Design the part that hangs a depth camera and a small sensor holder under a quadcopter's nose. The datum is the middle of the camera's back, with y to the rear and z up, in mm.

- Camera: 109 wide, 24 high, 52.5 g. M3 threads in its back at x ±46, z 0.
- Deck: underside at z 12.5. M3 screws come down through it at x ±22, y 3.5, and reach 5 below it.
- Sensor holder: top face at z -16.5. M3 screws come up at x ±29, y 5.5.
- A sensor on the holder fills x -22 to -2 from y 3.5 back, up to z -11.5.
- Leads rise through the deck behind y 15.5.

The hanging parts pull with about 2 N in a 3 g manoeuvre. This part and the sensor holder get unscrewed often. Quantity: 500 a year.

Screws enter from above, from below and from behind. A mould for that needs slides, which 500 a year don't repay, so the bracket is printed in PA12 powder.

A back plate, 108 x 23 x 3 mm, supports the camera over nearly its whole width and has 3.4 mm holes for its two screws. Being 3 mm thick, it stays 0.5 mm ahead of the sensor behind it.

Two pillars of 10 mm diameter run from the deck to the sensor holder, so the holder's load goes straight up. A 3 mm flange joins their tops and bears on the deck. It ends at y 10.5, clear of the leads.

Threads cut in nylon wear when screws are undone often. The deck and holder screws therefore enter brass inserts, in 4 mm holes 6.5 mm deep. Blocks under the flange give the two deck inserts their depth.

The part in OpenSCAD (millimetres):

```openscad
// Camera bracket. Its origin is the middle of the camera's back.

$fn = 96;
eps = 0.01;

DECK_Z = 58.5;
CAMERA_Y = -66.5;
CAMERA_Z = 46;
CAMERA_SCREW_X = 46;
BACK_SIZE = [108, 23, 9];  // width, height, corner radius
BACK_T = 3;
NOSE_SCREW_X = 22;
NOSE_SCREW_Y = -63;
FLANGE_T = 3;
PILLAR_X = 29;
PILLAR_Y = -61;
PILLAR_D = 10;
HOLDER_Z = 24.5;
HOLDER_T = 5;
INSERT_L = 5;

top = DECK_Z - CAMERA_Z;
bottom = HOLDER_Z + HOLDER_T - CAMERA_Z;
pillar_y = PILLAR_Y - CAMERA_Y;
screw_y = NOSE_SCREW_Y - CAMERA_Y;

module back() {
    r = BACK_SIZE[2];
    translate([0, BACK_T, 0])
        rotate([90, 0, 0])
            linear_extrude(BACK_T)
                offset(r = r)
                    square([BACK_SIZE[0] - 2 * r, BACK_SIZE[1] - 2 * r], center = true);
}

module flange() {
    translate([-PILLAR_X, 0, top - FLANGE_T])
        cube([2 * PILLAR_X, pillar_y + PILLAR_D / 2, FLANGE_T]);
}

difference() {
    union() {
        back();
        flange();
        for (side = [1, -1]) {
            // Pillars
            translate([side * PILLAR_X, pillar_y, bottom])
                cylinder(d = PILLAR_D, h = top - bottom);
            // Nose screw blocks
            translate([side * NOSE_SCREW_X - 4, 0, top - INSERT_L - 3])
                cube([8, 2 * screw_y, INSERT_L + 3]);
        }
    }
    for (side = [1, -1]) {
        // Nose screw inserts, from the top
        translate([side * NOSE_SCREW_X, screw_y, top - INSERT_L - 1.5])
            cylinder(r = 2, h = INSERT_L + 1.5 + eps);
        // Pillar inserts, from below
        translate([side * PILLAR_X, pillar_y, bottom - eps])
            cylinder(r = 2, h = INSERT_L + 1.5 + eps);
        // Camera screws, through the back
        translate([side * CAMERA_SCREW_X, BACK_T + eps, 0])
            rotate([90, 0, 0])
                cylinder(r = 1.7, h = BACK_T + 2 * eps);
    }
}
```
